This part closes the rod end of a pneumatic cylinder. From the cylinder axis: four M12 tie rods stand on a 114 mm square, and their nuts bear on the outer side. Underneath lies an aluminium head, 146 mm across. A bronze rod bush, 44.96 mm in diameter, stands 3 mm out of the head. It has to be kept in and must line up with the tie rods. The 28 mm rod runs through it, and the lip of its wiper, up to 31 mm across, reaches 3 mm beyond the bush. Air at up to 8 bar pushes the head outward with 9.6 kN. The cylinder hangs indoors. Make 60 a year.

The tie rods stand 80.6 mm from the axis and the head's rim is at 73 mm, so each nut's force has a lever of only 7.6 mm. With 2.4 kN per rod, an 8 mm plate sees about 26 N/mm² across its corner from the air alone. The nuts have to pull harder than that, or the head lifts: tightened to 25 N m, each pulls about 10 kN, and the corner sees about 110 N/mm², under a third of the yield of S355. The 80 N m usual for an M12 bolt of class 8.8 would bring it to yield, so 25 N m goes on the assembly drawing. I cut it by laser from S355, 150 mm square, with 12.5 mm tie holes.

The centre does two jobs. A recess of 45 mm diameter is milled and bored on the inner side, and locates the bush. It is 3.2 mm deep against the bush's 3 mm, so the plate seats on the head and not on the bronze. Behind it 4.8 mm of steel remains, with a 33 mm hole that clears the wiper's lip and still covers the bush's rim. A 0.5 mm chamfer leads the bush in.

The model, in build123d:

```python
"""Head plate."""

from build123d import *

END_PLATE, END_PLATE_T, END_PLATE_HOLE = 150, 8, 33
GLAND_PILOT, GLAND_FLOAT = 3, 0.2  # the gland stands in a bored recess of the head plate, and so centres it
TIE_PITCH = 114
TIE_HOLE = 12.5
GLAND_D = 45


def half_section(*corners):
    """Half section of a turned piece, from corners (diameter, z) or (diameter, z, chamfer)."""
    spots, points = [Vector(c[0] / 2, c[1]) for c in corners], []
    for k, (corner, spot) in enumerate(zip(corners, spots)):
        beside = (spots[k - 1], spots[(k + 1) % len(spots)])
        points += [spot + (other - spot).normalized() * corner[2] for other in beside] if len(corner) > 2 else [spot]
    with BuildSketch(Plane.XZ) as sketch:
        with BuildLine():
            Polyline(points, close=True)
        make_face()
    return sketch.sketch


def end_plate(hole):
    with BuildPart() as part:
        with BuildSketch():
            RectangleRounded(END_PLATE, END_PLATE, 2)
        extrude(amount=END_PLATE_T)
        with GridLocations(TIE_PITCH, TIE_PITCH, 2, 2):
            Hole(TIE_HOLE / 2)
        Hole(hole / 2)
    return part.part


floor = GLAND_PILOT + GLAND_FLOAT
with BuildPart() as part:
    add(end_plate(END_PLATE_HOLE))
    revolve(half_section((0, 0), (GLAND_D + 1, 0), (GLAND_D, 0.5), (GLAND_D, floor), (0, floor)), Axis.Z, mode=Mode.SUBTRACT)

result = part.part
```
